- Sits between a robot's tool face and an electric gripper, brings in the gripper's cable, and lets the gripper come off without being opened.
- Datum: the tool face. It is 62.98 mm across and stands 6.5 mm proud of a wider body. Four M6 × 10 screws on a 50 mm circle at 45° and every 90°; one 6 mm dowel on it at 90°.
- Gripper: 75 mm across, seated 11 mm from the datum. Four M4 screws come from its side at x ±15.5, y ±26.8 mm; two 3 mm dowels at (7, 31.5) and (−7, −31.5). Two screw heads stand out of its floor at (28, 9.5) and (−28, −9.5).
- Contacts: a block 5 × 16 × 7 mm with two 2 mm pegs at x −8, y ±6 presses on the gripper's floor.
- Cable: 5 mm, in an 8 mm rubber bush, leaving level at 0°.
- Load: 100 N, 149 mm beyond the gripper's seat.
- 3,000 a year.

Two screw patterns have to pass each other in 11 mm. The M6 screws go in first, from the gripper's side. I counterbore them 7 mm deep, which leaves 4 mm under the heads and sinks them 1 mm below the seat. The M4 threads from the gripper are 8 mm deep and stand beside the counterbores with almost 2 mm of metal between.

A 30 mm pocket in the middle holds the contact block on a 1.5 mm floor, and the cable's 8 mm hole runs into it from the side at mid-height. Two shallow 5.5 mm holes clear the screw heads in the gripper's floor.

A lip reaches 3 mm down round the 63 mm face with 0.06 mm of play. It centres the piece and covers the joint line.

The load bends it with 15 N m. In the weaker direction the M4 screws stand 31 mm apart, and each of two gains about 240 N. 6061, turned and then milled, is ample.

CAD program (OpenSCAD, mm):

```openscad
// Gripper coupling.

$fn = 96;

SLIP = 0.04;
PRESS = 0.02;
LEAD_IN = 0.4;
M4_PITCH = 0.7;
M6_CLEARANCE = 6.6;
TOOL_FACE_D = 63;
TOOL_BOLT_D = 50;
TOOL_DOWEL = 6;
COUPLING_T = 11;
COUPLING_LIP = 3;
COUPLING_ROOM_D = 30;
COUPLING_FLOOR = 1.5;
COUPLING_CABLE_Z = 5.5;
RELIEF_D = 8;
CABLE_ANGLE = 0;
CONTACT_X = -8;
PEG_D = 2;
PEG_Y = 6;
CASE_D = 75;
CASE_SCREW = [15.5, 26.8];
CASE_DOWEL = [7, 31.5];
CASE_DOWEL_D = 3;
CASE_DOWEL_L = 8;
GRIP_POST = [28, 9.5];
eps = 0.01;

// A hole from z = 0 downward.
module hole(r, depth) {
    translate([0, 0, -depth])
        cylinder(r = r, h = depth + eps);
}

// A blind thread from z = 0 downward, with the drilled hole under it.
module tapped(m, pitch, depth) {
    core = (m - pitch) / 2;
    drill_depth = depth + 2 * pitch;
    rotate_extrude()
        polygon([
            [0, eps], [m / 2, eps], [m / 2, -depth], [core, -depth],
            [core, -drill_depth], [0, -drill_depth - core * tan(20)]
        ]);
}

module coupling_section() {
    lip = (TOOL_FACE_D + SLIP) / 2;
    case_r = CASE_D / 2;
    room_r = COUPLING_ROOM_D / 2;
    polygon([
        [0, 0],
        [lip, 0],
        [lip, -COUPLING_LIP + LEAD_IN], [lip + LEAD_IN, -COUPLING_LIP],
        [case_r - 0.5, -COUPLING_LIP], [case_r, -COUPLING_LIP + 0.5],
        [case_r, COUPLING_T - 0.3], [case_r - 0.3, COUPLING_T],
        [room_r + 0.5, COUPLING_T], [room_r, COUPLING_T - 0.5],
        [room_r, COUPLING_FLOOR],
        [0, COUPLING_FLOOR]
    ]);
}

module case_screws() {
    for (b = [1, -1], a = [1, -1])
        translate([a * CASE_SCREW[0], b * CASE_SCREW[1]])
            children();
}

module opposite(p) {
    for (s = [1, -1])
        translate(s * p)
            children();
}

difference() {
    rotate_extrude($fn = 192)
        coupling_section();

    translate([0, 0, COUPLING_T]) {
        for (angle = [45 : 90 : 315])
            rotate(angle)
                translate([TOOL_BOLT_D / 2, 0]) {
                    hole(M6_CLEARANCE / 2, COUPLING_T + eps);
                    hole(5.5, COUPLING_T - 4);
                }
        translate([0, TOOL_BOLT_D / 2])
            hole((TOOL_DOWEL - PRESS) / 2, COUPLING_T + eps);
        case_screws()
            tapped(4, M4_PITCH, 8);
        opposite(GRIP_POST) // for the screw heads in the gripper's floor
            hole(2.75, 2.5);
        opposite(CASE_DOWEL)
            hole((CASE_DOWEL_D - PRESS) / 2, CASE_DOWEL_L / 2 + 0.5);
    }

    for (y = [PEG_Y, -PEG_Y])
        translate([CONTACT_X, y, COUPLING_FLOOR])
            hole(PEG_D / 2, COUPLING_FLOOR + eps);

    // The cable relief lies on the floor with a flat of its facets.
    rotate(CABLE_ANGLE)
        translate([0, 0, COUPLING_CABLE_Z])
            rotate([0, 90, 0])
                rotate(180 / $fn)
                    cylinder(d = RELIEF_D, h = CASE_D);
}
```
